Two of these hold the ankle servo of a small robot's foot, one at each end of the servo's flange. The servo lies on its side with its shaft forward.

Dimensions are from the height of the shaft and the leg's middle plane: y to the rear, z up, x from the part's own middle.

- Servo flange: front face at y = -10.4, with M2 screws at z = ±5. The servo case begins 3.75 mm to one side of the screws and projects forward past the flange.
- Foot plate: top at z = -11.5, with an M2.5 stud at y = -17.
- The same part must serve both ends of the servo and both feet.
- Load: up to 35 N, up or down, when a corner of the foot lands.
- Dry laboratory; 8 a year.

A vertical flange has to stand on a horizontal plate, so I use a plain angle. Symmetry about its own middle lets one part fit all four places.

The servo case limits the width. At 6 mm the post keeps 0.75 mm from it. In 1.5 mm 5052-H32 the foot is weakest at the stud's hole, where 3.3 mm of width leaves 1.24 mm³. The servo flange keeps the upright from turning, so stud and upright share the moment of the worst lift: 35 N × 5.9 mm / 2 = 103 N mm. That gives about 83 MPa, below a yield of at least 160 MPa.

The upright reaches z = 9, which leaves 4 mm above the upper screw, and the foot runs forward to y = -20.5, past the stud.

The blank is laser-cut and folded once. The holes lie close to the bend, so they are drilled afterwards in a jig: 2.2 mm for the servo screws and 2.7 mm for the stud. Corners that a hand meets are rounded to 1 mm.

CAD program (OpenSCAD, mm):

```openscad
// Foot post. An angle in front of a servo flange; z = 0 is the height of the ankle roll axis.

$fn = 96;
eps = 0.01;

ANKLE_HEIGHT = 13;  // ankle roll to the sole
THIN = 1.5;  // sheet of this post and of the foot plate
CORNER = 1;  // on cut corners that a hand meets
FINE_HOLE = 2.2;  // for M2
CLEAR_HOLE = 2.7;  // for M2.5
FLANGE_Z = 24.7;
FLANGE_T = 2.5;
FLANGE_Y = 5;
SERVO_GAP = 0.3;  // between the bottom of the servo's case and the sheet behind it
HORN_Z = 37;
BEARING_WIDTH = 4;
BEARING_FLANGE_T = 0.9;
PIVOT_LENGTH = 3;
IDLER_STACK = PIVOT_LENGTH + BEARING_WIDTH - BEARING_FLANGE_T;  // standoff and bearing behind the servo, less the bearing's flange
IDLER_Z = -SERVO_GAP - IDLER_STACK;
SHANK_MID = (IDLER_Z + HORN_Z) / 2;
FOOT_MID = SHANK_MID + 1.5;
POST_WIDTH = 6;
POST_TOP = 9;
POST_TOE = -20.5;
POST_Y = FOOT_MID - FLANGE_Z - FLANGE_T;  // its back, against the flange
POST_SCREW_Y = -17;
FOOT_FLOOR = THIN - ANKLE_HEIGHT;  // top of the plate

// The block in front of and above a bend of radius r; it runs past the sheet's ends by over.
module bend_block(r, over, width) {
    y = POST_Y - 2 * THIN;
    z = FOOT_FLOOR + 2 * THIN;
    rotate([90, 0, 90])
        linear_extrude(width, center = true)
            hull() {
                translate([y, z]) circle(r, $fn = 100);
                polygon([
                    [POST_TOE - over, z - r],
                    [y + r, POST_TOP + over],
                    [POST_TOE - over, POST_TOP + over]
                ]);
            }
}

// The bent sheet, with an inside radius of one thickness.
module bent() {
    difference() {
        bend_block(2 * THIN, eps, POST_WIDTH + 2 * eps);
        bend_block(THIN, 2 * eps, POST_WIDTH + 4 * eps);
    }
}

// A strip as wide as the post, down from y = 0, where its corners are round.
module strip(length) {
    hull() {
        for (side = [-1, 1])
            translate([side * (POST_WIDTH / 2 - CORNER), -CORNER]) circle(CORNER);
        translate([-POST_WIDTH / 2, -length]) square([POST_WIDTH, CORNER]);
    }
}

height = POST_TOP - FOOT_FLOOR;
depth = POST_Y - POST_TOE;

difference() {
    intersection() {
        bent();

        // round corners at the top
        translate([0, POST_Y + eps, POST_TOP])
            rotate([90, 0, 0])
                linear_extrude(depth + 3 * eps) strip(height + eps);

        // round corners at the toe
        translate([0, POST_TOE, FOOT_FLOOR - eps])
            linear_extrude(height + 3 * eps)
                rotate(180) strip(depth + eps);
    }

    // screws into the flange
    for (z = [-FLANGE_Y, FLANGE_Y])
        translate([0, POST_Y + eps, z])
            rotate([90, 0, 0])
                cylinder(d = FINE_HOLE, h = THIN + 2 * eps);

    // screw into the foot plate
    translate([0, POST_SCREW_Y, FOOT_FLOOR - eps])
        cylinder(d = CLEAR_HOLE, h = THIN + 2 * eps);
}
```
